Two steel jaws slide toward each other on a small air gripper, and this piece guides them. Zero is the floor of a channel in the gripper body, on its axis.

Each jaw has a T-shaped foot, 9.44 mm wide and 2.94 thick, and a 6.8 mm neck above it. It is 28.5 mm long. Open, it lies from 9.5 to 38 mm off the axis; it moves 5.5 mm inward. The foot's underside runs at z = 3.5. The fingers on the jaws start at z = 14. Two levers, 3 mm thick, push the jaws from below within 18.5 mm of the axis, and a 9 mm piston rod rises to z = 4.2 with the jaws open.

The channel is 21.05 mm wide, with M2.5 threads 7 mm to each side of the axis. Four M5 heads, 8.5 mm across, lie just below its floor on a 31.5 mm circle, at 45°; a key must reach them with the guide in place.

A finger grips with 45 N up to 50 mm above the slide. 600 a year.

The grip tips each jaw with about 45 N × 50 mm = 2.3 N m, so the lips over its foot must be strong and hard wearing. I mill the guide from 7075 and hard anodise it; the greased steel jaws run directly on that surface.

It measures 21 x 80 x 10 mm and fills the body's channel, which keeps it square. The T-slot is 9.5 x 3 mm with a 7 mm neck, so the foot has 0.06 mm of play. Lips 3.5 mm thick hold the jaw down. At 80 mm long, the guide still covers the whole jaw when the gripper is open.

A 3.2 mm slot from below lets the levers through, and a 9.5 mm hole clears the rod. Four 9 mm scallops leave the body's M5 screws free, so the whole gripper comes off without being taken apart. They leave 1.9 mm beside the T-slot. Two sunk M2.5 screws hold the guide.

CAD program (build123d, mm):

```python
"""Cross guide. The channel's floor, the brief's zero, lies at z = 96 here; the jaws slide along y."""

import math
from collections import namedtuple
from build123d import *

GUIDE_L, GUIDE_W, GUIDE_T, GUIDE_H = 80, 21, 96, 10
CLEARANCE = {2.5: 2.9, 3: 3.4, 4: 4.5, 5: 5.5, 8: 9}
COUNTERBORES = {2.5: 5.3, 3: 6.4, 4: 8}  # a head has twice the room that its shank has
TOOL_PCD = 31.5
ROD_D = 9
LEVER_H = 3
TEE_T = 99.5
TEE_W = 9.5
TEE_H = 3
NECK_W = 7
GUIDE_SCREWS, SCALLOP_D = [(-7, 0), (7, 0)], 9  # the guide is scalloped over the gripper's four screws


def outline(points, plane=Plane.XY):
    """A polygon; a third number rounds that corner."""
    with BuildSketch(plane) as sketch:
        with BuildLine():
            Polyline([p[:2] for p in points], close=True)
        make_face()
        for p in points:
            if len(p) > 2:
                fillet(sketch.vertices().sort_by_distance((*p[:2], 0))[0], p[2])
    return sketch.sketch


def polar(r, angle, about=(0, 0)):
    return about[0] + r * math.cos(math.radians(angle)), about[1] + r * math.sin(math.radians(angle))


def ring(pcd, n, start=0, about=(0, 0)):
    return [polar(pcd / 2, start + k * 360 / n, about) for k in range(n)]


def corners(w, h, about=(0, 0)):
    return [(about[0] + i * w / 2, about[1] + j * h / 2) for i, j in ((-1, -1), (1, -1), (1, 1), (-1, 1))]


def pad(w, h, r, about=(0, 0)):
    return outline([(*p, r) if r else p for p in corners(w, h, about)])


def upright(sketch, z0, z1, mode=Mode.ADD, taper=0):
    """Extrudes a plan from z0 to z1."""
    return extrude(Plane.XY.offset(z0) * sketch, amount=abs(z1 - z0), dir=(0, 0, z1 - z0), taper=taper, mode=mode)


Holes = namedtuple("Holes", "places d depth blind tap tap_depth bore sink ream", defaults=(False, 0, 0, None, 0, False))


def on_top(z, points):
    return [Pos(x, y, z) for x, y in points]


def on_bottom(z, points):
    return [Pos(x, y, z) * Rot(180, 0, 0) for x, y in points]


def cleared(places, m, depth, sunk=0, countersunk=False):
    return Holes(places, CLEARANCE[m], depth, bore=(COUNTERBORES[m], sunk) if sunk else None, sink=2.24 * m * countersunk)


def drill(*patterns):
    """Cuts each pattern: counterbore or countersink, thread at its major diameter, bore and drill point."""
    for h in patterns:
        mouth = (h.tap or h.d) / 2
        steps = [(h.bore[0] / 2, 0), (h.bore[0] / 2, h.bore[1]), (mouth, h.bore[1])] if h.bore else [(h.sink / 2, 0), (mouth, h.sink / 2 - mouth)] if h.sink else [(mouth, 0)]
        steps += [(mouth, h.tap_depth), (h.d / 2, h.tap_depth), (h.d / 2, h.depth)] if h.tap and h.blind else [(mouth, h.depth)]
        with BuildPart(mode=Mode.PRIVATE) as cutter:
            revolve(outline([(r, -z) for r, z in [(0, 0), *steps, (0, h.depth + 0.3 * h.d * h.blind)]], Plane.XZ), Axis.Z)
        with Locations(*h.places):
            add(cutter.part, mode=Mode.SUBTRACT)


LEVER_SLOT = (LEVER_H + 0.2, 37)


def lever_slot():
    with BuildSketch() as slot:
        SlotOverall(LEVER_SLOT[1], LEVER_SLOT[0], rotation=90)
    return slot.sketch


GUIDE_TOP = GUIDE_T + GUIDE_H
GUIDE_HOLES = {"screws": cleared(on_top(GUIDE_TOP, GUIDE_SCREWS), 2.5, GUIDE_H, sunk=2.6), "rod": Holes(on_bottom(GUIDE_T, [(0, 0)]), ROD_D + 0.5, TEE_T - GUIDE_T),
               "scallops": Holes(on_top(GUIDE_TOP, ring(TOOL_PCD, 4, 45)), SCALLOP_D, GUIDE_H)}


def guide_plan():
    return pad(GUIDE_W, GUIDE_L, 0.5)


with BuildPart() as guide:
    upright(guide_plan(), GUIDE_T, GUIDE_TOP)
    upright(pad(NECK_W, GUIDE_L, 0), TEE_T, GUIDE_TOP, Mode.SUBTRACT)
    upright(pad(TEE_W, GUIDE_L, 0), TEE_T, TEE_T + TEE_H, Mode.SUBTRACT)
    upright(lever_slot(), GUIDE_T, TEE_T, Mode.SUBTRACT)
    drill(*GUIDE_HOLES.values())

result = guide.part
```
